In the loading drawer of a slide stainer, two baths stand side by side. I need the pan under them that catches drips of ethanol, xylene, water and stain, so that nothing runs into the electrics below.

Take the point midway between the baths, on top of the drawer's tray, as datum. The bath centres are 33.25 mm left and right of it. Each bath measures 60 x 132 mm at its top, grips apart, and narrows downward. The grips, at the top of its front and rear ends, stick out 5 mm further. The baths stand on a loose 5 mm plate on the pan's floor, and weigh 15 N together when full.

The tray is 2 mm stainless sheet, 130.5 mm wide, and reaches 97 mm forward, where it turns up, and 57 mm back. With the drawer shut, a fixed pan stands 67 mm to the right and a basin 71 mm behind, its rim 28.5 mm above the datum. The drawer runs 210 mm forward through an opening that reaches 75 mm to either side.

The pan stays in the drawer and is wiped out there. Yearly need: 200.

Drips must land inside and stay there, so this is an open box with no holes. It is laser-cut from 1.5 mm stainless 316, which stands the solvents and stains, and folded from one piece. The four corners are TIG-welded shut. At 200 a year that needs no drawing tool.

Inside it measures 127.5 x 136 mm. The two baths cover 126.5 x 132 mm at their tops, so whatever runs down their walls falls into the pan. A drop off the edge of a grip would miss upright walls by 1.5 mm: the grips reach 71 mm forward and back, the pan's floor and lower walls only 68 mm inside and 69.5 mm outside. So the front and rear walls lean outward at 45 degrees from 30 mm up. Their top edges, 36.6 mm up, lie 73.9 mm forward and back, 2.9 mm past the grips, and lead such drops in. With its thickness each lip reaches 75 mm. The rear one passes 3 mm above the basin's rim and hangs 4 mm over the basin, so the drawer must be open when the basin, or the stand in it, goes in or out. Below the lips, the pan is 130.5 x 139 mm outside, as wide as the tray. That leaves 1.75 mm to the fixed pan beside it and 1.5 mm to the basin behind when the drawer is shut.

The side walls are 25.5 mm high. The floor is flat, so the loose plate lies on it and passes the baths' 15 N to the tray. Below its lip, the pan reaches 12.5 mm past the tray's rear edge. Spot welds hold it to the tray.

The part in CadQuery (millimetres):

```python
"""Load pan, placed as in the stainer: x to the right, y to the rear, z up. The brief's datum lies at (-368.75, 125, 106.5)."""

import cadquery as cq

SIDES = (-1, 1)
THIN = 1.5  # sheet thickness; each bend has an inner radius of one thickness
PITCH, ROW_PITCH = 66.5, 146
COLUMNS = [-402 + k * PITCH for k in range(12)]
ROWS = [125 + k * ROW_PITCH for k in range(3)]
LOAD = COLUMNS[:2]
DECK_Z = 113
PAN_Y, PAN_TOP, GRID_T = (ROWS[0] - 69.5, ROWS[0] + 69.5), 132, 5
PAN_Z = DECK_Z - GRID_T - THIN
DRAWERS = {"load": (sum(LOAD) / 2, PITCH + 8.75)}
RUNNER_T = 10
PANS = {name: (x - half + RUNNER_T, x + half - RUNNER_T) for name, (x, half) in DRAWERS.items()}
LEAN_Z, LIP_Y = 30, 75  # the front and rear walls lean out from this height, to this far from the middle; the grips reach 71


def channel(length, width, height):
    """The floor and two opposite walls, along x; above the bends the walls reach into the corners."""
    r = 2 * THIN
    low = (True, True, False)
    outer = cq.Workplane("XY").box(length - 2 * r, width, height, centered=low).edges("|X and <Z").fillet(r)
    inner = (
        cq.Workplane("XY", origin=(0, 0, THIN))
        .box(length, width - 2 * THIN, height, centered=low)
        .edges("|X and <Z")
        .fillet(r - THIN)
    )
    walls = (
        cq.Workplane("XY", origin=(0, 0, r + 0.3))
        .pushPoints([(0, s * (width - THIN) / 2) for s in SIDES])
        .box(length - 2 * (THIN + 0.2), THIN, height - r - 0.3, centered=low)
    )
    return outer.cut(inner).union(walls)


def lip(length, width, low):
    """The top of the rear wall, from low up: it leans out at 45 degrees, beneath the baths' grips."""
    y, top, skew = width / 2, LEAN_Z + LIP_Y - width / 2, THIN / 2**0.5
    outer, inner = (y, LEAN_Z), (y - THIN, LEAN_Z + THIN * (2**0.5 - 1))  # corners of the bend
    end = length / 2 - THIN - 0.2
    return (
        cq.Workplane("YZ", origin=(-end, 0, 0))
        .polyline([(y, low), outer, (LIP_Y, top), (LIP_Y - skew, top + skew), inner, (y - THIN, low)])
        .close()
        .extrude(2 * end)
        .edges(cq.NearestToPointSelector((0, *outer)))
        .fillet(THIN)
        .edges(cq.NearestToPointSelector((0, *inner)))
        .fillet(2 * THIN)
    )


def pan(x, y, z, top):
    """An open box, folded from one sheet; its corners are TIG-welded shut."""
    length, width, height = x[1] - x[0], y[1] - y[0], top - z
    rear = lip(length, width, height)
    return (
        channel(length, width, height)
        .union(channel(width, length, height).rotate((0, 0, 0), (0, 0, 1), 90))
        .union(rear)
        .union(rear.rotate((0, 0, 0), (0, 0, 1), 180))
        .translate((sum(x) / 2, sum(y) / 2, z))
    )


name = "load"

result = pan(PANS[name], PAN_Y, PAN_Z, PAN_TOP)
```
